The carrying frame of a hull-cleaning robot stands on four legs of 15 mm stainless tube with a 1 mm wall. An M6 bolt goes right across each leg, 9 mm from its open lower end, and clamps it to the robot between two shaped washers. Tightened by hand, that bolt can flatten the tube. The open end also collects grit and cuts fingers.

We want one small piece that cures both. It goes in from the open end before the bolt does, and must not stick out of it. The bolt should hold it in place without anything further. The frame is in and out of sea water all day. 200 a year.

The tube's bore is 13 mm, so the plug is a 12.7 mm rod. It slides in by hand, and the tube can close by only 0.3 mm before it bears on solid plastic.

It is 17 mm long with a 6.6 mm cross hole, whose middle lies 9 mm from the inner end and 8 mm from the outer one. The bolt also keeps the plug from turning or falling out. But it has 0.3 mm of play each way in the plug's hole, and as much in the tube's 6.6 mm hole, so a plug drawn flush with the tube, 9 mm from the hole, could stick out by up to 0.6 mm. If the holes in tube and plug are each drilled 0.2 mm out of place, that grows to 1 mm. So the outer end lies 1 mm inside the tube's mouth when the bolt passes through the middle of its holes: at worst it comes flush, or lies 2 mm deep. That shallow recess can hold a little grit, but the tube behind it is shut.

The inner end has a 0.5 mm chamfer to find the bore, which also shows which end goes in first. The outer end is left square, to fill the bore. It doesn't cover the tube's own 1 mm rim, which can still cut fingers, and a head over the rim would stick out. So I ask the legs' designer to have both edges of the rim deburred and rounded by 0.3 mm before the plug goes in.

Acetal takes up little water, so the plug won't swell tight. It is turned from rod and cross-drilled.

CAD program (CadQuery, mm):

```python
"""Leg plug. Shuts a leg's end, and keeps its bolt from crushing the tube"""

import cadquery as cq

CLEAR = {3: 3.4, 4: 4.5, 5: 5.5, 6: 6.6}  # ISO 273, medium
LEAD = 0.5  # lead-in chamfer
TUBE_D = 15
LEG_TAIL = 9
LEG_PLUG_D = 12.7
LEG_PLUG_SINK = 1  # keeps the outer end inside the tube, whatever the play and the drilling errors

bolt_hole = cq.Workplane("YZ").circle(CLEAR[6] / 2).extrude(TUBE_D / 2, both=True)

bung = (
    cq.Workplane("XY", origin=(0, 0, -LEG_TAIL))
    .circle(LEG_PLUG_D / 2)
    .extrude(2 * LEG_TAIL - LEG_PLUG_SINK)
    .faces("<Z")
    .chamfer(LEAD)
    .cut(bolt_hole)
)

result = bung
```
